In a 460 V servo motor's stator, bare steel must be kept from the enamelled wire in each slot. A slot is 50.75 mm long and lies between teeth 6 mm wide with parallel sides, set 30 degrees apart. Its floor is 35.8 mm from the axis; the teeth widen from 20.8 mm inward, by a slope 1.7 mm long, to a mouth of 2.3 mm that a winding needle uses. At each end the wire passes over a saddle 3.4 mm above the core. Every bit of thickness takes room from the copper. Thermal cut-outs open at 150 °C, and resin fills the slot afterwards. Yearly quantity: 120,000.

What matters here is thin, unbroken insulation on every steel face that the wire can touch. A strip of aramid paper of class H, 0.25 mm thick, cut on a steel-rule die and creased, gives that with four folds.

- Two folds follow the corners of the slot's floor. The other two turn the edges in over the tooth tips, by 1.4 mm, so that the needle can't lay wire on bare steel there. The lips stop 0.3 mm short of the mouth.
- It stands 2.5 mm out at each end, to lengthen the path from wire to core, yet stays 0.9 below the saddles and takes no pressure from the coil.
- It lies 0.05 mm off the steel, so that it slides in from the end.

Heat decides the material. PET film of the same thickness would take the same four folds, but it is good to about 130 °C and the cut-outs open only at 150, so the winding could run 20 degrees too hot for it with nothing to stop it. Class H is good to 180 °C, 30 above the cut-outs.

The part in CadQuery (millimetres):

```python
"""Slot liner, of aramid paper, class H."""

from math import cos, radians, sin, tan
import cadquery as cq

TEETH = 12
SHEET = 0.35
SHEETS = 145
STACK_L = SHEET * SHEETS
PITCH = 360 / TEETH
BORE_D, TOOTH_W, TIP_R, TIP_CORNER, SLOT_R, SLOT_MOUTH, SLOT_CORNER = 37.6, 6, 20.8, 0.6, 35.8, 2.3, 0.8
LINER_T, LINER_PLAY, LINER_OVER, LINER_LIP = 0.25, 0.05, 2.5, 1.4
LINED = LINER_PLAY + LINER_T


def polar(r, angle):
    return r * cos(radians(angle)), r * sin(radians(angle))


def figure(corners):
    """A closed sketch through corners (u, v) or (u, v, radius)."""
    points = [c[:2] for c in corners]
    sketch = cq.Sketch().polygon([*points, points[0]])
    for u, v, radius in (c for c in corners if len(c) == 3):
        sketch = sketch.reset().vertices(cq.selectors.NearestToPointSelector((u, v, 0))).fillet(radius)
    return sketch.reset()


def both_halves(half):
    return [*half, *[(c[0], -c[1], *c[2:]) for c in reversed(half)]]


def flank(along, off=0.0):
    """A point on a tooth's flank, or off it into the slot, in the slot's own frame."""
    half, w = radians(PITCH / 2), TOOTH_W / 2 + off
    return along * cos(half) + w * sin(half), along * sin(half) - w * cos(half)


def slot_corner(off=0.0):
    half = radians(PITCH / 2)
    return flank((SLOT_R - off - (TOOTH_W / 2 + off) * sin(half)) / cos(half), off)


def tip_slope(back, off=0.0):
    """A point on the slope behind a tooth's tip, so far back from the flank, or off the slope into the slot."""
    corner = cq.Vector(*flank(TIP_R))
    way = (cq.Vector(*MOUTH_CORNER) - corner).normalized()
    point = corner + way * back + cq.Vector(-way.y, way.x) * off
    return point.x, point.y


MOUTH_CORNER = (BORE_D / 2 + 1, SLOT_MOUTH / 2)
TIP_ANGLE = (cq.Vector(*flank(TIP_R)) - cq.Vector(*MOUTH_CORNER)).getAngle(cq.Vector(*polar(1, PITCH / 2)))  # radians


def lining(off):
    """Half a slot's outline, so far off the steel: the lip's edge, the crease at the tooth's tip, and the one at the floor."""
    return [
        tip_slope(LINER_LIP, off),
        (*flank(TIP_R + off * tan(TIP_ANGLE / 2), off), TIP_CORNER - off),
        (*slot_corner(off), SLOT_CORNER - off),
    ]


def make_slot_liner():
    """Lines the floor and the flanks, and is folded in over the tooth tips."""
    outline = figure(both_halves(lining(LINER_PLAY)) + both_halves(lining(LINED))[::-1])
    return cq.Workplane("XY").placeSketch(outline).extrude(STACK_L / 2 + LINER_OVER, both=True)


result = make_slot_liner()
```
